- Purpose: keeps spilled liquid in the tray of a heated plate carrier, where a plastic wall stands on a metal block.
- Datum: tray centre, on the block's seat.
- The tray floor is a raised pad, 127.8 x 85.6 mm and 2.2 mm high. The seal lies round it.
- The wall's foot ends 1.6 mm above the seat. It is 1.75 mm thick, 129.4 x 87.4 mm inside.
- At three places the wall steps outwards round a spring clip, with a 1.5 mm web: its inner face is then at x 68.5 for the clip at y -26, and at y 47.5 for those at x ±54. These notches are 13.4 mm wide inside. The clips' backs are at x 68.1 and y 46.9.
- Outside room ends at x 71.5.
- Six M3 screws close the joint, so it must squeeze easily.
- 100 °C, water, 70% ethanol. 1,500 a year.

With the wall stopping 1.6 mm above the seat, a 2 mm sheet is squeezed by 0.4 mm, or 20%. I use soft silicone, 30 Shore A, which stands 100 °C and loads the six screws lightly. Free, it lies 0.2 mm below the tray floor, which leaves a little room for the squeezed edge to bulge.

The frame fits round the pad and is 3.5 mm wide, which leaves rubber on both sides of the 1.75 mm wall. At each clip it steps out with the wall. The inner edge there is at x 68.2 or y 47.2, just behind the clip, and the web is 3 mm wide.

One piece with no joints means no leak path at the corners. It is cut flat from sheet on a steel-rule die, which asks for the 1 mm corner radii and for webs that are not too thin.

CAD program (FreeCAD, mm):

```python
"""Gasket. A frame round the nest floor that steps out behind each clip; drawn at its free thickness."""

import FreeCAD as App
import Part
from FreeCAD import Vector

RIM_L = 140
RIM_W = 98
RIM_T = 5
PAD_L = 127.8
PAD_W = 85.6
BAY_W = 13
GASKET_T = 2
GASKET_W = 3.5
GASKET_WEB = 3
GASKET_NOTCH = 3.2
GASKET_R = 1
CLIP_RIGHT_Y, CLIP_REAR_X = -26, 54  # one on the right, two at the rear
SLOT_PLACES = [
    App.Placement(Vector(RIM_L / 2 - RIM_T, CLIP_RIGHT_Y, 0), App.Rotation()),
    *(App.Placement(Vector(x, RIM_W / 2 - RIM_T, 0), App.Rotation(Vector(0, 0, 1), 90)) for x in (CLIP_REAR_X, -CLIP_REAR_X)),
]


def plate(length, width):
    return Part.makeBox(length, width, GASKET_T, Vector(-length / 2, -width / 2, 0))


def stepped_plate(length, width, slot_l, slot_w):
    """A plate with a step at each clip and all its upright edges rounded."""
    slots = [plate(slot_l, slot_w).transformed(place.toMatrix()) for place in SLOT_PLACES]
    body = plate(length, width).multiFuse(slots).removeSplitter()
    upright = [e for e in body.Edges if e.BoundBox.ZLength > GASKET_T / 2]
    return body.makeFillet(GASKET_R, upright)


outer = stepped_plate(
    PAD_L + 2 * GASKET_W,
    PAD_W + 2 * GASKET_W,
    2 * (GASKET_NOTCH + GASKET_WEB),
    BAY_W + 2 * GASKET_WEB,
)
inner = stepped_plate(PAD_L, PAD_W, 2 * GASKET_NOTCH, BAY_W)

result = outer.cut(inner)
Part.show(result)
```
